Two rows of magnets face each other across the gap of a linear motor. This part backs one row and closes its flux. The same piece should serve above and below. Datum: x = 0 on the centre of the side wall that joins the two, y = 0 at mid length.

- Magnets: 16, each 65 x 25 x 5 mm, at 30 mm pitch along y, centred at x = -49.5. Gap field 0.62 T.
- The rows attract with about 3 kN. Coils move in the gap with 0.75 mm clearance a side.
- The side wall is 12.7 mm wide and 500 mm long. It has M5 threads every 54 mm from y = -216 to 216, and M5 screws pass through it every 54 mm from y = -243 to 243.
- The lower one lies flat on the floor of a pocket that ends at x = 7. A moving bar passes at x = -85.
- Cleanroom air, no paint; 160 a year.

Flux and bending both ask for thickness. Half a magnet's flux turns into the plate on each side: 0.62 x 12.5 / 6 gives about 1.3 T in 6 mm of steel. At 4 mm it would be 1.9 T, close to saturation.

The pull acts 43 mm inside the wall's edge. Over 500 mm of length that is 129 N·m on 3,000 mm³, or 43 MPa, and the free edge bends about 0.1 mm. The coil keeps most of its clearance.

S235 plate is laser-cut to 90 x 500 mm, drilled, ground on both faces and nickel plated against rust. The width runs from x = -83.65 to 6.35, so it backs the whole magnet and stays clear of the bar.

Nine holes are countersunk on one face. In the lower position their screw heads lie flush, and the plate sits flat on the floor. Ten plain 5.5 mm holes, between and beyond them, pass the mounting screws.

The part in CadQuery (millimetres):

```python
"""Yoke."""

import cadquery as cq

TRACK_L = 500
YOKE_W = 90
YOKE_T = 6
SPINE_W = 12.7
TRACK_SCREW_Y, SPINE_SCREW_Y = range(-243, 244, 54), range(-216, 217, 54)
CLEAR = {3: 3.4, 4: 4.5, 5: 5.5, 6: 6.6}

yoke = (
    cq.Workplane("XY")
    .center((SPINE_W - YOKE_W) / 2, 0)
    .box(YOKE_W, TRACK_L, YOKE_T, centered=(True, True, False))
    # spine screws
    .faces("<Z")
    .workplane(origin=(0, 0, 0))
    .pushPoints([(0, y) for y in SPINE_SCREW_Y])
    .cskHole(CLEAR[5], 2.24 * 5, 90)
    # track screws
    .faces(">Z")
    .workplane(origin=(0, 0, 0))
    .pushPoints([(0, y) for y in TRACK_SCREW_Y])
    .hole(CLEAR[5])
)

result = yoke
```
